Here's the inner half of a toy cat's left upper foreleg. Origin at the elbow, x to the tail, y up, z outward.

The outer half meets it at z = 0, on a smooth curve through (2, 45), (−15.8, 28), (−10, 5), (0, −6.5), (12, 6), (20, 28) and (14.5, 40). Round the elbow, the lower leg's barrel, 21 across, fills the inner side and swings 40°.

At the shoulder, (2, 27), a cover disc and hub lie against a flat at z = −10. Two long 2.3 screws come through them at (8.7, 26.5) and (−4.7, 27.5) and bite in the outer half's 4.8 bosses, which end at z = 0. Disc and hub share a 3.1 hole, 3.0 deep, at (2.5, 33.7). The motor lead's plug, 3.6 × 3, passes at (1.5, 20.3), in line with the elbow. A forced leg puts 0.55 N m on this joint. We'll mould 100,000 a year.

The two long screws clamp hub, disc and both halves together, so this shell mainly works as a spacer that must not crush or shift. It is moulded in ABS with 1.6 walls and parted on the seam.

A 7.2 column round each screw runs from the flat to the seam and carries the clamping force past the thin walls. On each column's end a half collar, 1.2 high, goes round the outer half's boss and lines up the seam. A 3 mm peg stands 2.8 into disc and hub. It shares the torque with the screws, 0.55 N m/6.7 mm = 82 N in all. It doesn't key the hub: turned half round, the hub still goes on, with the peg in its 4.4 × 6 lead slot, and its 3.1 hole then blocks the plug. So the assembler must line up the slots in hub and shell before driving the screws.

A 4.4 × 6 slot passes the plug. At the elbow the shell is cut back to a 21.6 circle, 0.3 clear of the barrel, with a wall along the cut to keep the edge stiff. The outer edge is rounded over 3.5.

The model, in CadQuery:

```python
"""Left arm inner."""

import math
import cadquery as cq

LEG_WALL = 1.6
DRAFT, RIB_DRAFT = 1.0, 0.6
PLAY = 0.3
CLEAR = 2.6
BOSS = 4.8
SHOULDER = (2, 27)
ARM = ((2, 45), (-10.5, 40), (-15.8, 28), (-14.3, 16), (-10, 5), (-6, -4), (0, -6.5), (6, -4), (12, 6), (18, 17), (20, 28), (14.5, 40))
UPPER_INSIDE, UPPER_EDGE = -10, 3.5
BARREL = 21
HUB_CIRCLE = 6.7
HUB_PEG = 3
WIRE_WAY = (4.4, 6)  # passes a JST ZH plug of two poles


def polar(radius, angle, about=(0, 0)):
    return about[0] + radius * math.cos(math.radians(angle)), about[1] + radius * math.sin(math.radians(angle))


def bearing(start, end):
    return math.degrees(math.atan2(end[1] - start[1], end[0] - start[0]))


SLOPE = math.tan(math.radians(DRAFT))
FAR = 50  # beyond any wall


def inset_points(outline, inset, count=40):
    """Evenly spaced points of the closed curve through the outline, moved inward."""
    curve = cq.Edge.makeSpline([cq.Vector(*p) for p in outline], periodic=True)
    return [curve.positionAt(k / count) + cq.Vector(0, 0, inset).cross(curve.tangentAt(k / count)) for k in range(count)]


def contour(points, z=0):
    edge = cq.Edge.makeSpline([p + cq.Vector(0, 0, z) for p in points], periodic=True, parameters=list(range(len(points) + 1)))
    return cq.Wire.assembleEdges([edge])


def shoulder_curve(fullness, count, last):
    """Width and height along a quarter of a superellipse."""
    angles = [math.radians(last * k / (count - 1)) for k in range(count)]
    return [(math.cos(a) / (r := (math.cos(a) ** fullness + math.sin(a) ** fullness) ** (1 / fullness)), math.sin(a) / r) for a in angles]


def pad(outline, high, edge, inset=0):
    """A drafted flat-topped pad on the outline, rounded over the width of its edge."""
    rim, crest, rise = inset_points(outline, inset), inset_points(outline, edge), abs(high) - inset
    for _ in range(2):
        crest = [(a + b * 2 + c) / 4 for a, b, c in zip(crest[-1:] + crest, crest, crest[1:] + crest)]
    sections = shoulder_curve(3.2, 11, 80)
    wires = []
    for wide, up in sections:
        scale = wide * (1 - 1.5 * SLOPE * up * rise / (edge - inset))
        wires.append(contour([c + (p - c) * scale for p, c in zip(rim, crest)], math.copysign(up / sections[-1][1] * rise, high)))
    return cq.Workplane(obj=cq.Solid.makeLoft(wires))


def stud(at, d, tip, root, draft=DRAFT):
    """A round boss or hole: d at z = tip, growing by the draft toward z = root."""
    long = abs(root - tip)
    return cq.Solid.makeCone(d / 2, d / 2 + long * math.tan(math.radians(draft)), long, cq.Vector(*at, tip), cq.Vector(0, 0, root - tip))


def sector(at, inner, outer, start, end, root, tip):
    """Part of a ring about a point, from z = root to z = tip."""
    middle = (start + end) / 2
    return (
        cq.Workplane("XY", origin=(0, 0, root))
        .moveTo(*polar(inner, start, at))
        .lineTo(*polar(outer, start, at))
        .threePointArc(polar(outer, middle, at), polar(outer, end, at))
        .lineTo(*polar(inner, end, at))
        .threePointArc(polar(inner, middle, at), polar(inner, start, at))
        .close()
        .extrude(tip - root)
    )


def upper_inner_body(inset=0):
    barrel_room = stud((0, 0), BARREL + 2 * PLAY + 2 * inset, 1, -20)
    return pad(ARM, UPPER_INSIDE, UPPER_EDGE, inset).cut(barrel_room)


# Round the leg's root: two screws, the wire hole toward the elbow, and the peg.
toward = bearing(SHOULDER, (0, 0))
screws = [polar(HUB_CIRCLE, toward + turn, SHOULDER) for turn in (90, -90)]
wire = polar(HUB_CIRCLE, toward, SHOULDER)
peg = polar(HUB_CIRCLE, toward + 180, SHOULDER)

room = upper_inner_body(LEG_WALL)
for at in screws:
    room = room.cut(stud(at, BOSS + 2.4, 0, -FAR, RIB_DRAFT))

shell = upper_inner_body().cut(room)

# Two half collars, back to back, that locate the other shell's bosses.
for at, other in zip(screws, screws[::-1]):
    facing = bearing(at, other)
    shell = shell.union(sector(at, BOSS / 2 + 0.1, BOSS / 2 + 1.1, facing - 75, facing + 75, -0.5, 1.2))

shell = shell.union(cq.Workplane("XY", origin=(*peg, UPPER_INSIDE - 2.8)).circle(HUB_PEG / 2).extrude(3.3))

wire_way = (
    cq.Workplane(cq.Plane((*wire, UPPER_INSIDE - 1), (*polar(1, toward), 0), (0, 0, 1)))
    .box(*WIRE_WAY, LEG_WALL + 2, centered=(True, True, False))
    .edges("|Z")
    .fillet(1)
)
shell = shell.cut(wire_way)
for at in screws:
    shell = shell.cut(stud(at, CLEAR, UPPER_INSIDE - 1, 1, RIB_DRAFT))

result = shell
```
